This is the right half of a spraying drone's landing gear: two legs and what joins them at the ground. Coordinates are right of the craft's centre, forward, and up from the ground, in mm. Two sockets for 28 mm round legs have their stops at (172, 305, 453) and (155, −283, 545). Both lean 6.7 degrees outward; the front one also leans 8.6 degrees forward, the rear one 21 degrees back. An M4 bolt crosses each leg at right angles: 42 mm from the front stop, fore and aft, but with its front end turned 12 degrees outward as seen from above; and 28 mm from the rear stop, crosswise, but with its outer end turned 13 degrees forward. Cross-tube clamps grip the legs at heights of 267 and 227. Rubber feet 24 mm long clamp on at (230, 250) and (227, −346), with the leg's axis level and 19 up. In a bad landing all 100 kg come down on one side. 30,000 a year.

One bent tube can be both legs and the runner between them, with no joints near the ground. I use 28 × 1.5 mm tube in 6061, bent in the softer T4 temper and then aged to T6, because the hardened tube would be more likely to crack in the bends. Annealed tube won't do, as ageing alone doesn't harden it.

If the craft lands on one side, each foot takes about 490 N. The front knee is 101 mm ahead of its foot: 490 × 101 = 49.5 N m, and on a section modulus of 786 mm³ that is 63 MPa. T6 yields at about 240 MPa, 3.8 times as much. That is ample for the still weight, but not for much of a drop: as a cantilever from its socket the leg gives only about 2 mm under 490 N, so a free fall of some 7 mm onto one side already brings it to yield. A harder one bends the skid for good, and it must then be replaced.

All eight bends have the same 62 mm radius, so one set of bending tools does. At the front that still leaves 44 mm of straight, level tube for the 24 mm foot. Between the feet the tube's axis rises to 104 mm, which clears stones and stubble of up to 90 mm there. The bolt holes are 4.5 mm, drilled in a jig after bending so that they line up with both sockets.

The part in CadQuery (millimetres):

```python
"""Right skid."""

import math
import cadquery as cq

DRAFT = 1
HINGE_LEAN = 9
FRAME_H = 77
ENDS = ("front", "rear")
FRAME = {
    "front": cq.Location((0, 274, 503), (1, 0, 0), HINGE_LEAN),
    "rear": cq.Location((0, -262, 601), (1, 0, 0), HINGE_LEAN) * cq.Location((0, 0, 0), (0, 0, 1), 180),
}
LEG_D = 28
LEG_WALL = 1.5
LEG_BEND = 62
LEG_SPLAY = 6.7
LEG_TOP, KNEE = {"front": (170, 23), "rear": (153, 21)}, {"front": (351, 150), "rear": (-437, 145)}
SKID = [(230, 322, 19), (230, 208, 19), (220, 92, 104), (220, -192, 104), (227, -302, 19), (227, -426, 19)]
SOCKET_L = {"front": 70, "rear": 56}
LEG_SHORT = 16


def tan(a):
    return math.tan(math.radians(a))


def at(place, *point):
    return cq.Vector(*(place * cq.Location(point)).toTuple()[0])


def way(place, *direction):
    return (at(place, *direction) - at(place, 0, 0, 0)).normalized()


def bent(corners, radius):
    """Straights and arcs through the corners."""
    edges, last = [], corners[0]
    for a, b, c in zip(corners, corners[1:], corners[2:]):
        u, v = (b - a).normalized(), (c - b).normalized()
        reach = radius * math.tan(u.getAngle(v) / 2)
        start, end = b - u * reach, b + v * reach
        edges += [cq.Edge.makeLine(last, start), cq.Edge.makeTangentArc(start, u, end)]
        last = end
    return cq.Wire.assembleEdges([*edges, cq.Edge.makeLine(last, corners[-1])])


def under_frame(end):
    return FRAME[end] * cq.Location((0, 0, -FRAME_H / 2), (1, 0, 0), DRAFT)


def leg(end):
    """Where a leg's line meets its cross frame, and its knee."""
    x, y = LEG_TOP[end]
    top = at(under_frame(end), 0, y, 0) + cq.Vector(x, 0, 0)
    drop = cq.Vector(top.x, *KNEE[end]) - top
    return top, top + drop + cq.Vector(drop.Length * tan(LEG_SPLAY), 0, 0)


def leg_way(end):
    top, knee = leg(end)
    return (knee - top).normalized()


def skid_corners():
    (front, front_knee), (rear, rear_knee) = leg("front"), leg("rear")
    return [
        front + leg_way("front") * LEG_SHORT,
        front_knee,
        *[cq.Vector(*p) for p in SKID],
        rear_knee,
        rear + leg_way("rear") * LEG_SHORT,
    ]


def leg_bolt(end):
    """The plane across a leg's bolt, centred in the tube."""
    down, normal = leg_way(end), way(under_frame(end), 0, 0, -1)
    return cq.Plane(
        origin=leg(end)[0] + down * (SOCKET_L[end] - 12),
        xDir=down,
        normal=down.cross(normal).normalized(),
    )


corners = skid_corners()
tube = (
    cq.Workplane(cq.Plane(origin=corners[0], normal=corners[1] - corners[0]))
    .circle(LEG_D / 2)
    .circle(LEG_D / 2 - LEG_WALL)
    .sweep(bent(corners, LEG_BEND), transition="transformed")
)
for end in ENDS:
    tube = tube.cut(cq.Workplane(leg_bolt(end)).circle(4.5 / 2).extrude(LEG_D, both=True))

result = tube
```
